- Tread of a driven wheel on a warehouse robot that runs at up to 11.2 m/s on a flat, dry deck.
- Datum: the inner face of the aluminium wheel's rim. The rim is 38 mm wide and 206 mm across. From 5 to 33 mm it is raised to 214 mm.
- The axle stands 115 mm above the deck.
- The cover's wheel arch has a radius of 122 mm about the axle.
- Load: about 450 N running, 700 N standing while the robot reaches out sideways.
- Peak torque 30 Nm, in both directions; side forces when the robot turns on the spot.
- 5 to 40 °C, card dust.
- 800 a year.

The axle height sets the outside at 230 mm, which leaves 7 mm to the arch. I mould TPU straight onto the finished wheel, whose rim is primed so that the two bond. Cast polyurethane would also wear well, but each of 800 tyres would need a cure.

The bore follows the rim, so the tyre is 8 mm thick over the raised band and 12 mm at each edge. The two thicker edges grip the band's shoulders, and the tyre cannot walk off sideways when the robot spins on the spot. Torque is a mild load: 30 Nm is 30 / 0.107 = 280 N at the band, about 0.015 MPa over its surface.

The tread covers the full 38 mm. Its outer corners are rounded 6 mm, so that no sharp edge is there to tear as the wheel scrubs round. That leaves 26 mm of flat tread.

The model, in FreeCAD:

```python
"""Drive tyre. z runs outward along the axle; the inner face of the wheel's rim, the datum, lies at z = 24."""

import FreeCAD as App
import Part
from FreeCAD import Vector

WHEEL_D = 230
RIM_D = 206
WHEEL_IN = 24
WHEEL_OUT = 62
BAND_D, BAND_EDGE = 214, 5  # a raised band under the tread keys the tyre to its wheel

edge = 6
width = WHEEL_OUT - WHEEL_IN

tyre = Part.makeCylinder(WHEEL_D / 2, width, Vector(0, 0, WHEEL_IN))
tyre = tyre.makeFillet(edge, [e for e in tyre.Edges if isinstance(e.Curve, Part.Circle)])

rim = Part.makeCylinder(RIM_D / 2, width, Vector(0, 0, WHEEL_IN))
band = Part.makeCylinder(BAND_D / 2, width - 2 * BAND_EDGE, Vector(0, 0, WHEEL_IN + BAND_EDGE))

result = tyre.cut(rim).cut(band).removeSplitter()
Part.show(result)
```
